A robot's vacuum motor draws moist air at 0.1 bar of suction through a steel bracket, and the joint between the two must not leak. From the inlet's axis, the motor's flat face is 144 across with a 42 mm inlet and four M5 threads on a radius of 58, and the bracket is flat, 128 wide, with a 35 mm air hole and matching screw holes. Yearly need: 150.

Two flat faces pulled together by four screws need only a flat ring between them. Closed-cell EPDM sponge stands the moist air, and laser cutting from 2 mm sheet needs no tool. Tightened, it is 1.6 thick; a fifth of squeeze takes up the small waves of a folded bracket.

Solid EPDM misses that. Rubber yields only by bulging at its edges, and a ring 45 wide and 2 thick hardly can: it is as stiff as about 200 MPa. Over 12,200 mm², a fifth of squeeze would take some 490 kN. Four M5 screws pull about 20 kN, which squeezes it by less than 0.02 mm, so the waves could leak. The sponge is of a grade that yields by a fifth at about 0.05 MPa, so 0.6 kN brings it to 1.6. The screws are tightened evenly to that gap and go in with thread locker, as the sponge barely tensions them.

The bore is 42, the same as the motor's inlet. The bracket's hole is smaller, so the rubber's edge lies 3.5 outside the air stream and isn't drawn into it.

Outside it measures 132. That leaves about 5 mm of rubber beyond the 5.5 mm screw holes and keeps the ring 6 inside the motor's rim. It stands 2 past the bracket on each side, which does no harm, as the seal is made inside the screws.

CAD program (CadQuery, mm):

```python
"""Port gasket."""

import cadquery as cq

GASKET_T = 2  # closed-cell EPDM sponge that yields by a fifth at about 0.05 MPa; the screws can't squeeze solid rubber
CLEAR = {3: 3.4, 4: 4.5, 5: 5.5, 6: 6.6, 8: 9}

gasket = (
    cq.Workplane("XY")
    .circle(132 / 2)
    .circle(42 / 2)
    .extrude(-GASKET_T)
    .polarArray(58, 45, 360, 4)
    .hole(CLEAR[5])
)

result = gasket
```
